- Passes the turn of a wrist reducer on to the body that carries the tool.
- Datum: the bend axis, at the reducer's output face; x toward the tool, z across.
- Reducer: 135 mm nose, eight M10 threads on a 105 mm circle.
- Tool body: a face 56 mm further inward, with M10 threads at (136, ±50) and (157, ±35) and 8 mm locating pins at (158, ±54).
- Outer side: a hose clamp and a fork, held by M6 screws at x = 73.5, 106.5, 135 and 160, z = 0.
- Zero of the axis: a 6 mm gauge pin in the hub's rim, at x = 0 on the +z side, 9 mm outward of the output face. It lines up with one in the wrist housing.
- Torque: 2,400 N m peak, both ways. A bearing supports the tool body's far side.
- Indoors, with wood dust.
- 400 per year.

Two faces 56 mm apart call for a stepped shape, which would waste much metal if cut from solid. I cast it in ductile iron and mill it from both sides.

- The arm is 29 mm thick and about 140 mm wide between hub and foot. The peak torque bends it with 2,400 N m / (29 × 140² / 6 mm³) = 25 MPa, which is little for ductile iron.
- A bored seat, 5 mm deep, centres it on the reducer's nose.
- A foot of 54 × 134 mm reaches inward to the tool body. Two reamed holes take the pins, and four long M10 screws pass through the foot.
- All M10 heads are sunk, which leaves the outer face free for the fork and the clamp.
- Their four M6 threads lie on the centre line, where bending is least.

CAD program (build123d, mm):

```python
"""Drive arm. Y runs inward along the bend axis, and the reducer's output face lies at y = -142."""

import math
from functools import cache
from typing import NamedTuple
from build123d import *

SHOULDER_OUT, SHOULDER_UP = 400, 830
ARM = 1100  # shoulder to elbow
OFFSET = 250  # elbow to forearm axis
SWING = -19
LEAN = 23
DIP = 56
TURRET = Rot(0, 0, SWING - 90)
LOWER = TURRET * Pos(SHOULDER_OUT, 0, SHOULDER_UP) * Rot(0, LEAN, 0)
ELBOW = LOWER * Pos(0, 0, ARM) * Rot(0, DIP - LEAN, 0)
FORE = ELBOW * Pos(0, 0, OFFSET)
PITCH = {3: 0.5, 4: 0.7, 5: 0.8, 6: 1, 8: 1.25, 10: 1.5, 12: 1.75, 16: 2, 20: 2.5, 24: 3}  # ISO 261 coarse
CLEAR = {3: 3.4, 4: 4.5, 5: 5.5, 6: 6.6, 8: 9, 10: 11, 12: 13.5, 16: 17.5, 20: 22, 24: 26}  # ISO 273 medium
HEAD = {3: (5.5, 2.5), 4: (7, 3), 5: (8.5, 4), 6: (10, 5), 8: (13, 6), 10: (16, 8), 12: (18, 10), 16: (24, 14), 20: (30, 17)}  # ISO 4762: head, key
COUNTERSINK = 2.24  # ISO 10642: head over shank
STOCK = 3  # on machined faces of castings
DRAFT = 2  # the patternmaker's fillets in inside corners are left out
LEAD = 0.8  # lead-in chamfer of seats and spigots
PRESS = 0.02  # interference of gears, bushes and the cups of roller bearings
SEAT_FIT = 0.01  # on a shaft, under a ball bearing or a gear; less than the least clearance of a C3 bearing
GASKET_GAP = 0.8
CENTRE = [(0, 0)]


def on_x(x, y=0, z=0, way=1):
    """A face that looks along X."""
    return Plane((x, y, z), (0, 1, 0), (way, 0, 0))


def on_y(y, x=0, z=0, way=1):
    """A face that looks along Y."""
    return Plane((x, y, z), (1, 0, 0), (0, way, 0))


def on_z(z, x=0, y=0, way=1):
    """A face that looks along Z."""
    return Plane((x, y, z), (1, 0, 0), (0, 0, way))


def polar(r, angle, about=(0, 0)):
    return about[0] + r * math.cos(math.radians(angle)), about[1] + r * math.sin(math.radians(angle))


def ring(d, count, start=None, skip=()):
    """A bolt circle; without a start angle it straddles the X axis."""
    start = 180 / count if start is None else start
    return [polar(d / 2, start + k * 360 / count) for k in range(count) if k not in skip]


def grid(w, h):
    return [(x * w / 2, y * h / 2) for x, y in ((1, 1), (-1, 1), (-1, -1), (1, -1))]


def pair(w):
    return [(-w / 2, 0), (w / 2, 0)]


def outline(corners):
    """A polygon; a corner with a third number is rounded to that radius."""
    with BuildSketch() as s:
        with BuildLine():
            Polyline(*(c[:2] for c in corners), close=True)
        make_face()
        for c in corners:
            if len(c) > 2:
                fillet(s.vertices().sort_by_distance((*c[:2], 0))[0], c[2])
    face = s.sketch.face()
    return face if face.normal_at().Z > 0 else -face


def oblong(w, h, r=0, at=(0, 0)):
    return outline([(at[0] + x, at[1] + y, r)[:3 if r else 2] for x, y in grid(w, h)])


def lobes(circles):
    """Tangents and arcs, anticlockwise round circles (x, y, r); a negative radius is a hollow."""
    spans = []
    for (x, y, r), (u, v, s) in zip(circles, circles[1:] + circles[:1]):
        out = math.degrees(math.atan2(v - y, u - x) - math.acos((r - s) / math.hypot(u - x, v - y)))
        spans.append((polar(r, out, (x, y)), polar(s, out, (u, v))))
    with BuildSketch() as sketch:
        with BuildLine():
            for (a, b), (c, _) in zip(spans, spans[1:] + spans[:1]):
                TangentArc(b, c, tangent=Line(a, b) % 1)
        make_face()
    face = sketch.sketch.face()
    return face if face.normal_at().Z > 0 else -face


def turned(profile, plane=Plane.XY):
    """A profile of (radius, height) revolved about the plane's normal."""
    with BuildPart() as p:
        revolve(plane * (Plane.XZ * outline(profile)), Axis(plane.origin, plane.z_dir))
    return p.part


def sleeve(bore, d, low, high, edge=0):
    """The profile of a ring or, without a bore, a disc; edge chamfers its outside."""
    rim = [(d / 2 - edge, low), (d / 2, low + edge), (d / 2, high - edge), (d / 2 - edge, high)] if edge else [(d / 2, low), (d / 2, high)]
    return [(bore / 2, low), *rim, (bore / 2, high)]


def prism(face, plane, height, taper=0):
    with BuildPart() as p:
        extrude(plane * face, height, taper=taper)
    return p.part


def drafted(face, plane, below, above, edge=0, draft=DRAFT):
    """A cast slab: the outline lies in the parting plane and leans in to both sides, with rounded edges."""
    with BuildPart() as p:
        if above:
            extrude(face, above, taper=draft)
        if below:
            extrude(-face, below, taper=draft)
        if edge:
            ends = p.faces().filter_by(Axis.Z).sort_by(Axis.Z)
            fillet([e for end, height in ((ends[0], below), (ends[-1], above)) if height for e in end.edges()], edge)
    return plane * p.part


class Land(NamedTuple):
    """A face milled flat over w by h, or only in a band along that outline."""
    plane: Plane
    w: float
    h: float
    band: float = 0
    stock: float = STOCK

    def cutters(self):
        return [prism(oblong(self.w, self.h, 10), self.plane, self.stock + 2)]


class Seat(NamedTuple):
    """A bored seat with a flat floor and a lead-in; hole is the opening already there, start the depth at which it begins."""
    plane: Plane
    d: float
    depth: float
    hole: float = 0
    start: float = 0
    lead: float = LEAD

    def cutters(self):
        r, top = self.d / 2, -self.start
        mouth = [(r, top - self.lead), (r + self.lead, top)] if self.lead else [(r, top)]
        return [turned([(0, -self.depth), (r, -self.depth), *mouth, (0, top)], self.plane)]


class Holes(NamedTuple):
    """Drilled, tapped or reamed holes; a spot face of diameter spot clears up to rise above the plane."""
    plane: Plane
    points: list
    d: float
    depth: float
    kind: str = "drill"
    spot: float = 0
    rise: float = 10
    point: float = 140
    fine: float = 0

    @property
    def pitch(self):
        return self.fine or PITCH.get(self.d, 0)

    @property
    def drill(self):
        return round(self.d - {"tap": self.pitch, "ream": 0.2, "drill": 0}[self.kind], 2)

    @property
    def drill_depth(self):
        return self.depth + {"tap": 2 * self.pitch, "ream": 0.5, "drill": 0}[self.kind]

    def places(self, lift=0):
        return [self.plane.location * Pos(x, y, lift) for x, y in self.points]

    def cutters(self):
        r, core, deep = self.d / 2, self.drill / 2, self.drill_depth
        wall = [(core, -self.depth), (r, -self.depth)] if core < r else []
        mouth = [(self.spot / 2, 0), (self.spot / 2, self.rise), (0, self.rise)] if self.spot else [(0, 0)]
        point = core * math.tan(math.radians(90 - self.point / 2)) * (self.drill <= 25)
        hole = turned([(0, -deep - point), (core, -deep), *wall, (r, 0), *mouth])
        return [place * hole for place in self.places()]

    def threads(self):
        return [{"male": False, "d": self.d, "pitch": self.pitch, "from": list(a.position), "to": list(b.position)}
                for a, b in zip(self.places(), self.places(-self.depth))]


def tapped(plane, points, d, depth, **more):
    return Holes(plane, points, d, depth, "tap", **more)


def bolt_holes(plane, points, screw, depth, **more):
    return Holes(plane, points, CLEAR[screw], depth, **more)


def reamed(plane, points, d, depth):
    return Holes(plane, points, d, depth, "ream")


def gauge_hole(plane, depth=8):
    """Each axis has a pair, for finding its zero. On axes 1 to 3 one 6 mm pin then passes into both; on the wrist each takes a pin,
    and a square that lies on the joint's face touches the two together"""
    return Holes(plane, CENTRE, 6, depth, "ream", point=118)


def round_y(r, angle, y):
    """A face on a cylinder about Y; the angle counts from X to Z."""
    x, z = polar(1, angle)
    return Plane((r * x, y, r * z), (0, 1, 0), (x, 0, z))


def machine(features):
    """Cuts pads, seats and holes from the part that is being built."""
    for feature in features:
        add(feature.cutters(), mode=Mode.SUBTRACT)


def end_washer(d, screw, low, thick):
    """The profile of a washer for a countersunk screw in a shaft's end."""
    hole, sink, high = CLEAR[screw] / 2, COUNTERSINK * screw / 2, low + thick
    return [(hole, low), *sleeve(0, d, low, high, 0.5)[1:-1], (sink, high), (hole, high + hole - sink)]


class Motor(NamedTuple):
    """A brake servomotor: flange face at z = 0, shaft along +Z, two angled sockets on its +X side."""
    name: str
    flange: float
    thick: float
    body: float
    corner: float
    length: float
    pilot: float
    circle: float
    screw: int
    shaft: float
    reach: float
    mouth: float
    looks: int
    o_ring: tuple
    grams: float

    def bolts(self):
        return ring(self.circle, 4)

    def centre_tap(self):
        """DIN 332 DS."""
        return tapped(on_z(self.reach), CENTRE, self.screw, 2 * self.screw + 4)

    def end_washer(self):
        """It holds a pinion against the shaft's collar."""
        return end_washer(self.shaft + self.screw, self.screw, self.reach + 1, self.screw)

    def sockets(self):
        """Mouths of the power and the signal socket."""
        return [(self.body / 2 + 19, y, self.mouth) for y in (-20, 20)]


MAIN_MOTOR = Motor("AC servo motor 400 V 5.5 kW, 38 Nm and 20 A at stall, 100 Nm peak, 3000 rpm, 24 V 60 Nm brake, absolute encoder",
                   190, 18, 186, 14, 380, 180, 215, 12, 38, 58, -285, 1, (183, 2), 29000)
WRIST_MOTOR = Motor("AC servo motor 400 V 2.5 kW, 9 Nm and 7.5 A at stall, 27 Nm peak, 4500 rpm, 24 V 13 Nm brake, absolute encoder",
                    124, 12, 126, 56, 235, 110, 130, 8, 24, 50, -150, -1, (114, 2), 8500)


class Reducer(NamedTuple):
    """A two-stage cycloidal unit with main bearings and lip seal: output face at z = 0, input at z = -length."""
    name: str
    ratio: float
    flange: float
    spigot: float
    carrier: float
    length: float
    front: float  # output face to the flange's two faces
    back: float
    case_bolts: list
    case_screw: int
    carrier_bolts: list
    carrier_screw: int
    through: bool  # screws pass through the carrier and go into the case; else the other way round
    input: float
    bore: float
    grams: float
    case_ring: tuple  # O-rings; a carrier that is shut needs none
    carrier_ring: tuple = None
    cap: float = 0  # an end cap seal shuts the carrier's centre hole, through which the press's anvil backs the input

    def case_holes(self):
        return (tapped if self.through else bolt_holes)(on_z(-self.back, way=-1), self.case_bolts, self.case_screw, self.back - self.front)

    def carrier_holes(self):
        d = self.carrier_screw
        if self.through:
            return bolt_holes(on_z(d + 2 - self.length, way=-1), self.carrier_bolts, d, self.length, spot=HEAD[d][0] + 2, rise=d + 2)
        return tapped(Plane.XY, self.carrier_bolts, d, 2 * d)


def reducer(kind, ratio, *sizes, **more):
    return Reducer(f"{kind}, two-stage cycloidal reducer {ratio}:1 with main bearings and lip seal", ratio, *sizes, **more)


REDUCER_5 = reducer("1000 Nm", 101, 194, 156, 135, 74, 36, 54, ring(176, 12), 8, ring(105, 8), 10, False, 50, 0, 10000, (160, 2), cap=47)
PILOT = 5  # how deep a carrier's nose sits in its link


class PipeClamp(NamedTuple):
    """DIN 3015-1, groups 3 and 4: it stands on z = 0, and the bundle runs along X."""
    bore: float
    pitch: float
    height: float


HOSE_CLAMP = PipeClamp(20, 33, 36)
BACKLASH = 0.06  # off each gear


def half_tooth(module, teeth, r, angle=20, thinner=BACKLASH):
    """Half the angle that an involute tooth fills at radius r."""
    def involute(turn):
        return math.tan(turn) - turn
    pitch, pressure = module * teeth / 2, math.radians(angle)
    return math.degrees((math.pi * module / 2 - thinner) / (2 * pitch) + involute(pressure) - involute(math.acos(min(pitch * math.cos(pressure) / r, 1))))


def pressed(d):
    """The bore of a gear on a shaft of that size. At 15 mm the fit alone holds 55 Nm, against 26 Nm at the drive's peak."""
    return d + SEAT_FIT - PRESS


def bored(bore, outside):
    """A profile with a chamfered bore; outside runs from the lower face to the upper."""
    low, high, r = outside[0][1], outside[-1][1], bore / 2
    return [(r + 0.5, low), *outside, (r + 0.5, high), (r, high - 0.5), (r, low + 0.5)]


MAIN_MODULE, RING_TEETH, MAIN_TEETH = 3, 90, 48
WRIST_MODULE = 2
PAIR_TEETH = 90
MAIN_CENTRES = MAIN_MODULE * (RING_TEETH + MAIN_TEETH) / 2
WRIST_CENTRES = WRIST_MODULE * PAIR_TEETH / 2


class Mitre(NamedTuple):
    """A bought, ground mitre gear with its apex at the origin, looking along +Z; face and back count over its shims."""
    teeth: int
    width: float
    bore: float
    hub: float
    face: float
    back: float
    module: float

    @property
    def cone(self):
        return self.module * self.teeth / math.sqrt(2)

    def point(self, along, high, aside=0):
        """A place along the pitch cone; high and aside count at the heel."""
        shrink = along / self.cone
        return Vector((along + high * shrink) / math.sqrt(2), aside * shrink, (high * shrink - along) / math.sqrt(2))

    def flank(self):
        """Root, pitch point and tip of a tooth gap's side on the back cone, as (high, aside)."""
        virtual = self.teeth * math.sqrt(2)
        radii = [self.cone + k * self.module for k in (-1.25, 0, 1.25)]
        return [polar(r, 180 / virtual - half_tooth(self.module, virtual, r) + 0.1, (-self.cone, 0)) for r in radii]

    def blank(self):
        toe, m = self.cone - self.width, self.module
        rim = [(v.X, v.Z) for v in (self.point(self.cone, -1.8 * m), self.point(self.cone, m), self.point(toe, m), self.point(toe, -1.55 * m))]
        recess = [(self.hub / 2 - 2, rim[-1][1]), (self.hub / 2 - 2, -self.face - SHIM)]
        return bored(pressed(self.bore), [(self.hub / 2, SHIM - self.back), (self.hub / 2, rim[0][1]), *rim, *recess])


LARGE_MITRE = Mitre(25, 14, 35, 52, 44, 66, 3)
SHIM = 0.5
DECK = 458
CHEEK_LEFT = -40
MOTOR_2_X, MOTOR_2_Z = polar(MAIN_CENTRES, 200, (SHOULDER_OUT, SHOULDER_UP))  # behind motor 3
MOTOR_FACES = [on_z(DECK - STOCK, 0, -MAIN_CENTRES), on_y(CHEEK_LEFT, MOTOR_2_X, MOTOR_2_Z, -1), on_y(CHEEK_LEFT, SHOULDER_OUT, SHOULDER_UP, -1)]
CASE_LONG = 120
PLATE_T = 25
WRIST_MOTORS_AT = [polar(WRIST_CENTRES, angle) for angle in (30, 150, 270)]  # axes 4, 5 and 6
WRIST_MOTOR_FACES = [on_x(-CASE_LONG - PLATE_T, y, z, -1) for y, z in WRIST_MOTORS_AT]
BEND_SEAT = LARGE_MITRE.back + 2 + REDUCER_5.length  # the output face of reducer 5, on the -Y side
YOKE_FACE = on_y(-86, way=-1)
YOKE_BOLTS, YOKE_DOWELS = [(136, -50), (136, 50), (157, -35), (157, 35)], [(158, -54), (158, 54)]
DRIVE_IN, DRIVE_OUT = PILOT - BEND_SEAT, -BEND_SEAT - 24
DRIVE_HEADS = on_y(DRIVE_OUT + 10, way=-1)
DRIVE_HUB_HOLES = bolt_holes(DRIVE_HEADS, REDUCER_5.carrier_bolts, 10, 16, spot=18)
DRIVE_END_HOLES = bolt_holes(DRIVE_HEADS.offset(-4), YOKE_BOLTS, 10, 68, spot=18, rise=14)
DRIVE_GAUGE = gauge_hole(round_y(74, 90, -BEND_SEAT - 9))
FORK_FACE, FORK_BOLTS = on_y(DRIVE_OUT, way=-1), [(135, 0), (160, 0)]
FORK_CLAMP_AT = 90
FORK_CLAMP_BOLTS = [(FORK_CLAMP_AT + x, z) for x, z in pair(HOSE_CLAMP.pitch)]
FORK_TAPS = tapped(FORK_FACE, FORK_BOLTS + FORK_CLAMP_BOLTS, 6, 12)
DRIVE_FEATURES = [Seat(on_y(DRIVE_IN), REDUCER_5.carrier, PILOT), Land(on_y(YOKE_FACE.origin.Y, 148), 70, 146), reamed(on_y(YOKE_FACE.origin.Y), YOKE_DOWELS, 8, 13),
                  DRIVE_HUB_HOLES, DRIVE_END_HOLES]


@cache
def drive_arm_body():
    with BuildPart() as p:
        add(drafted(lobes([(0, 0, 74), (160, -52, 17), (160, 52, 17)]), on_y(DRIVE_IN), DRIVE_IN - DRIVE_OUT, 0, 6))
        add(drafted(oblong(54, 134, 14, (149, 0)), on_y(DRIVE_IN), 0, YOKE_FACE.origin.Y + STOCK - DRIVE_IN))
    return p.part


def rounded(vector):
    return [round(v, 6) for v in vector]


def point(frame, x=0, y=0, z=0):
    return rounded((frame * Pos(x, y, z)).position)


def way(frame, x=0, y=0, z=0):
    return rounded((frame * Pos(x, y, z)).position - frame.position)


def at(frame, plane, lift=0):
    return frame * plane.location * Pos(0, 0, lift)


def motor_place(frame, face, sockets):
    """The shaft points into the face; the sockets stand at that angle on it."""
    return at(frame, face) * Rot(0, 0, sockets) * Rot(180, 0, 0)


STATORS = [motor_place(TURRET, face, sockets) for face, sockets in zip(MOTOR_FACES, (90, -90, -90))]
PLATE_AT = FORE * Pos(-GASKET_GAP, 0, 0)
STATORS += [motor_place(PLATE_AT, face, sockets) for face, sockets in zip(WRIST_MOTOR_FACES, (0, 180, 0))]
BRAKE_AMPS = (1, 1, 1, 0.6, 0.6, 0.6)
CORE_COLOURS, DRAIN = ("white", "brown", "green", "yellow", "grey", "pink", "blue", "red", "black", "violet", "grey-pink", "red-blue"), "clear"


def motor_nets(n):
    return "+5V", "GND", f"DATA{n}P", f"DATA{n}N", "VBAT", "GND", f"BRAKE{n}", "GND", "SCREEN"


def end(copy, by, frame, spot, out, row=(1, 0, 0), **more):
    return {"on": copy, "by": by, "at": point(frame, *spot), "out": way(frame, *out), "row": way(frame, *row), **more}


def cable(kind, start, finish, nets, amps, colours=CORE_COLOURS, first=0):
    return {"kind": kind, "from": start, "to": finish,
            "cores": [[net, str(first + k), str(k), colour, load] for k, (net, colour, load) in enumerate(zip(nets, colours, amps), 1)]}


MOTOR_ENDS, MOTOR_CABLES = {}, []
for n, stator in enumerate(STATORS, 1):
    copy, m, mm2, amps = (f"Main motor-{n}", MAIN_MOTOR, 6, 20) if n < 4 else (f"Wrist motor-{n - 3}", WRIST_MOTOR, 1.5, 7.5)
    for use, socket, pins in zip(("power", "signal"), m.sockets(), (6, 12)):
        MOTOR_ENDS[f"{use} {n}"] = end(copy, f"M23 {pins}", stator, socket, (0, 0, m.looks), keyed="by pin count and lead length")
    MOTOR_ENDS[f"power {n}"].update(mm2=mm2, amps=30)
    MOTOR_CABLES += [
        cable(f"4x{mm2} screened robot cable", "socket 1", f"power {n}", (f"U{n}", f"V{n}", f"W{n}", "PE", "SCREEN"), (amps, amps, amps, 0, 0),
              ("brown", "black", "grey", "green-yellow", DRAIN + " 1.5 mm2"), 5 * (n - 1)),
        cable("8x0.34 screened twisted-pair robot cable", f"J{n}", f"signal {n}", motor_nets(n), [0.05] * 6 + [BRAKE_AMPS[n - 1]] * 2 + [0], (*CORE_COLOURS[:8], DRAIN))]

with BuildPart() as p:
    add(drive_arm_body())
    machine([*DRIVE_FEATURES, DRIVE_GAUGE, FORK_TAPS])

result = p.part
```
